Six slim rods link a delta robot's arms to its tool plate. Each has a ball socket at either end, with the ball centres 600 mm apart. Design the straight length between the sockets.

Measured from one ball centre along the rod, the sockets' end faces are at 41 and 559 mm. Each is 20 mm across, of 316 stainless, with a spigot 18.26 mm across and 3 mm long. The rod's axis passes 3 mm beside the ball centres.

The force runs along the rod, pulling or pushing: 1.3 kN at the drives' peak and 1.8 kN if the robot is blocked. The rods are flung about at every pick, so they should be light. They hang over food and are hosed daily; no water may collect inside. Yearly need: 360.

Pushing is the case that could fail a slim rod, so I start with buckling. A 20 mm tube with a 1 mm wall has 2,700 mm⁴. Over 600 mm between balls it buckles at π² × 193,000 × 2,700/600² = 14 kN, nearly eight times the blocked load. It weighs about 0.25 kg, where a solid bar of the same diameter would weigh 1.3.

The ends are the thinnest place. They are bored to 18.3 mm, 3.5 mm deep, so that the spigots fit closely, and 0.85 mm of wall remains. At 1.8 kN the push gives 35 MPa and the 3 mm offset adds 23, together far below yield.

The material is 316, the same as the sockets. Both ends are welded, which shuts the rod against water.

This is a stock size, so the outside needs no machining. The tube is sawn, faced to 518 mm and bored at both ends, then polished with the welded sockets.

The part in build123d (millimetres):

```python
"""Rod tube, along z on its own axis: z = 0 is its end face, 41 mm along the rod from the ball centre."""

from build123d import *

ROD_LENGTH = 600
ROD_D = 20
SEAM_Z = 41
ROD_WALL, ROD_SEAT_D, ROD_SPIGOT = 1, 18.3, 3
UP = (Align.CENTER, Align.CENTER, Align.MIN)
ROD_TUBE_L = ROD_LENGTH - 2 * SEAM_Z


def ring(bore, outside, height):
    with BuildPart() as part:
        Cylinder(outside / 2, height, align=UP)
        Cylinder(bore / 2, height, align=UP, mode=Mode.SUBTRACT)
    return part.part


d = ROD_D
wall = ROD_WALL
length = ROD_TUBE_L
seat = ROD_SEAT_D
spigot = ROD_SPIGOT

with BuildPart() as tube:
    add(ring(d - 2 * wall, d, length))
    with Locations((0, 0, 0), (0, 0, length)):
        Cylinder(seat / 2, 2 * (spigot + 0.5), mode=Mode.SUBTRACT)

result = tube.part
```
